- Hides and protects two bundles of thin leads where they reach a gimbal's tilt motor.
- Datum: the motor's axis on the face of the arm that carries it; z away from the arm, x along it.
- Motor housing: 48 mm across, 33 high, standing on the arm.
- The arm is at least 24 mm wide beside the motor. A slot in it begins at x = 75.
- Both bundles, 3.2 mm each, arrive along the arm about 9 mm above it. One enters the housing's side at z = 28. The other must come out on top near x = 36, y = -5, to reach a slip ring above the motor. Neither bundle has a plug there.
- Knocks from hands only; outdoors.
- Must come off without disturbing the motor.
- 40 a year.

Nothing but the leads' paths and the motor's round side shapes this cover, and it carries no load. Printed in PA12 it needs no tool, and the hollow costs nothing extra.

It is a box 23 mm wide and 33 mm high with 1.6 mm walls, open toward the arm. The end by the motor is cut to a radius of 24.2 mm, so it closes against the housing with 0.2 mm to spare. The box ends at x = 62, which gives the bundle room to climb from 7 or 10.5 mm to 28 mm.

Both bundles enter through a notch in the end wall, open to the arm, 13 mm high and from y = 5.5 to 9.5, where two of 3.2 mm lie one above the other. One leaves by a 5 mm slot in the roof, which runs out to the housing's curve. The outer top edges are rounded by 2 mm.

A foot 3 mm thick runs out to x = 72, short of the arm's slot. On the notch's side it ends at y = 5, so that it doesn't lie under the bundles. A single M3 screw at x = 67 holds it, and the housing's curve keeps the cover from turning.

Two plain round holes would close round leads without plugs, and the cover would stay strung on them unless they were cut. With the slot and the notch, it slides 15 mm away from the motor once its screw is out, and lifts off. The foot then reaches x = 87, so the designer of the leads is asked to lay both bundles at y = 7.5 from there to the end wall, one 7 mm above the arm and the other 10.5 mm.

CAD program (FreeCAD, mm):

```python
"""Lead cover. Covers the tilt drive's leads; it stands on the yoke arm, against the drive's housing."""

import FreeCAD as App
import Part
from FreeCAD import Vector

Z = Vector(0, 0, 1)
CLEAR = {2: 2.4, 3: 3.4, 4: 4.5, 5: 5.5}
WALL = 1.6  # printed shells

HOUSING_D = 48
HOUSING_L = 33
LEAD_COVER_END = 62
LEAD_COVER_W = 23
LEAD_COVER_SCREW = 67
LEAD_COVER_OUT = (36, -5)
LEAD_COVER_IN = (7.5, 4, 13)  # the notch's middle, width and height

r = HOUSING_D / 2
part = Part.makeBox(LEAD_COVER_END, LEAD_COVER_W, HOUSING_L, Vector(0, -LEAD_COVER_W / 2, 0))
top_edges = [e for e in part.Edges if e.CenterOfMass.z > HOUSING_L - 0.01 and e.CenterOfMass.x > r]
part = part.makeFillet(2, top_edges)
part = part.cut(Part.makeBox(LEAD_COVER_END, LEAD_COVER_W - 2 * WALL, HOUSING_L - WALL,
                             Vector(-WALL, -LEAD_COVER_W / 2 + WALL, 0)))

foot = Part.makeBox(12, 12, 3, Vector(LEAD_COVER_SCREW - 7, -7, 0))  # stops short of the notch
foot = foot.makeFillet(2, [e for e in foot.Edges if e.BoundBox.ZLength > 2.9])
part = part.fuse(foot).removeSplitter()

# the cylinder's seam is turned away from the cover
housing = Part.makeCylinder(r + 0.2, HOUSING_L).rotated(Vector(0, 0, 0), Z, 180)
part = part.cut(housing)
part = part.cut(Part.makeCylinder(CLEAR[3] / 2, 3, Vector(LEAD_COVER_SCREW, 0, 0)))

# open to the arm, so that the cover lifts off the leads
middle, width, height = LEAD_COVER_IN
part = part.cut(Part.makeBox(4 * WALL, width, height,
                             Vector(LEAD_COVER_END - 2 * WALL, middle - width / 2, 0)))

# open to the housing, so that the cover slides off the lead
x, y = LEAD_COVER_OUT
a = Vector(0, y - 2.5, HOUSING_L)
b = Vector(x, y - 2.5, HOUSING_L)
c = Vector(x, y + 2.5, HOUSING_L)
d = Vector(0, y + 2.5, HOUSING_L)
slot = Part.Wire([
    Part.LineSegment(a, b).toShape(),
    Part.Arc(b, Vector(x + 2.5, y, HOUSING_L), c).toShape(),
    Part.LineSegment(c, d).toShape(),
    Part.LineSegment(d, a).toShape(),
])
part = part.cut(Part.Face(slot).extrude(Z * -WALL))

result = part.removeSplitter()
Part.show(result)
```
